- The stiff inner part of a robot fish's left side fin. It turns with a shaft by ±40° and carries a flexible blade.
- Datum: the shaft's axis; x forward, y outward from the fish's middle plane.
- Shaft: its end is 5 mm in diameter and reaches y = 52. A tapped M2.5 cross hole lies at y = 44. The shaft has 0.15 mm of end play each way.
- The hull's bush ends at y = 33.3; the root must not rub on it.
- Blade: 2 mm rubber. Its front edge runs from (-49, 42) to (-67, 96), with holes at (-60, 53), (-66, 70) and (-72, 87). Its lower face lies 0.2 mm under the axis.
- The whole fin may reach out to y = 110.
- Peak torque 0.17 N m. Water load in cruise about 0.3 N.
- Chlorinated water; knocks against pool walls. Two a year.

Milled polyethylene suits a part that meets pool walls: it is tough, and it doesn't corrode. The lower half of the rounded leading edge is cut first, with the block upside down. A flat underside then lets the block lie on the table while the curved outline and the edge's upper half are cut.

At the shaft the root is 10 mm thick, which leaves 2.5 mm of wall above and below the 5 mm bore. Further out it thins to 6.5 mm. It starts at y = 33.8, 0.5 mm from the bush. The shaft's end play takes 0.15 mm and the screw's play in its 2.7 mm hole 0.1 mm, which keeps at least 0.25 mm free. A gap of 0.2 mm would be 0.05 mm too little, and the root could rub.

One M2.5 screw passes through the root into the shaft's thread. At 0.17 N m it presses with 170 / 3.75 = 45 N on 2.5 × 2.5 mm, or 7 MPa, which the plastic bears.

The rear is cut down to a ledge 4.8 mm thick. The blade lies on it against a straight shoulder, and three 1.7 mm holes take tapping screws, so a torn blade is quickly changed.

The part in CadQuery (millimetres):

```python
"""Left fin root."""

import math
import cadquery as cq

# The first row lies 0.5 mm outside the hull's bush, so that the root can't rub on it when the play is taken up.
ROOT = [(33.8, -18, 16, 10), (41, -46, 14, 10), (48, -66, 11, 10), (60, -71, 3, 9.5), (72, -75, -10, 9), (84, -79, -32, 8), (92, -82, -56, 7), (96, -83, -74, 6.5)]
ROOT_UNDERSIDE = -5
BLADE = [(-67, 96, 1), (-98, 97, 14), (-118, 78, 14), (-108, 50, 10), (-49, 42, 1)]
BLADE_Z = -0.2
BLADE_SCREWS = [(-60, 53), (-66, 70), (-72, 87)]
ROOT_SCREW_Y, ROOT_SCREW_HOLE, BLADE_PILOT = 44, (2.7, 10), 1.7
SHAFT_END = 52
SHAFT_TIP = 5


def even(rows, count):
    """Rows at even steps, on curves that pass through the given ones and never overshoot them."""
    steps = [math.hypot(b[0] - a[0], max(abs(v - u) for u, v in zip(a[1:4], b[1:4]))) for a, b in zip(rows, rows[1:])]
    rates = [[(v - u) / h for u, v in zip(a, b)] for a, b, h in zip(rows, rows[1:], steps)]
    slopes = [rates[0], *([2 * p * q / (p + q) if p * q > 0 else 0 for p, q in zip(a, b)] for a, b in zip(rates, rates[1:])), rates[-1]]
    out = []
    for i in range(count):
        s, k = i * sum(steps) / (count - 1), 0
        while k < len(steps) - 1 and s > steps[k]:
            s, k = s - steps[k], k + 1
        t, h = s / steps[k], steps[k]
        out.append([(1 + 2 * t) * (1 - t) ** 2 * a + t * (1 - t) ** 2 * h * p + t * t * (3 - 2 * t) * b + t * t * (t - 1) * h * q for a, b, p, q in zip(rows[k], rows[k + 1], slopes[k], slopes[k + 1])])
    return out


def root_section(y, back, front, thick):
    """Flat below and above, with a rounded nose."""
    low, high, nose = ROOT_UNDERSIDE, ROOT_UNDERSIDE + thick, min(thick, (front - back) / 2)
    return (
        cq.Workplane("XZ", origin=(0, y, 0))
        .moveTo(back, low)
        .lineTo(front - nose, low)
        .spline(
            [(front, (low + high) / 2), (front - nose, high)],
            tangents=[(2 * nose, 0), (-2 * nose, 0)],
            includeCurrent=True,
            parameters=[0, 1, 2],
            scale=False,
        )
        .lineTo(back, high)
        .close()
        .val()
    )


ROOT_TOP, ROOT_SOCKET = ROOT_UNDERSIDE + ROOT[0][3], SHAFT_END - ROOT[0][0] + 0.5


def root_shape():
    """A side fin's root with the rebate for its blade."""
    sections = [root_section(*row) for row in even(ROOT, 30)]
    (x0, y0, _), (x1, y1, _) = BLADE[0], BLADE[-1]
    rebate = (
        cq.Workplane("XY", origin=(0.2, 0, BLADE_Z))
        .polyline([(2 * x0 - x1, 2 * y0 - y1), (-130, 2 * y0 - y1), (-130, 2 * y1 - y0), (2 * x1 - x0, 2 * y1 - y0)])
        .close()
        .extrude(10)
    )
    return cq.Workplane(obj=cq.Solid.makeLoft(sections)).cut(rebate)


result = (
    root_shape()
    .copyWorkplane(cq.Workplane("XZ", origin=(0, ROOT[0][0], 0)))
    .pushPoints([(0, 0)])
    .hole(SHAFT_TIP, ROOT_SOCKET)
    .copyWorkplane(cq.Workplane("XY", origin=(0, 0, ROOT_TOP)))
    .pushPoints([(0, ROOT_SCREW_Y)])
    .hole(*ROOT_SCREW_HOLE)
    .copyWorkplane(cq.Workplane("XY", origin=(0, 0, BLADE_Z)))
    .pushPoints(BLADE_SCREWS)
    .hole(BLADE_PILOT, BLADE_Z - ROOT_UNDERSIDE)
)
```
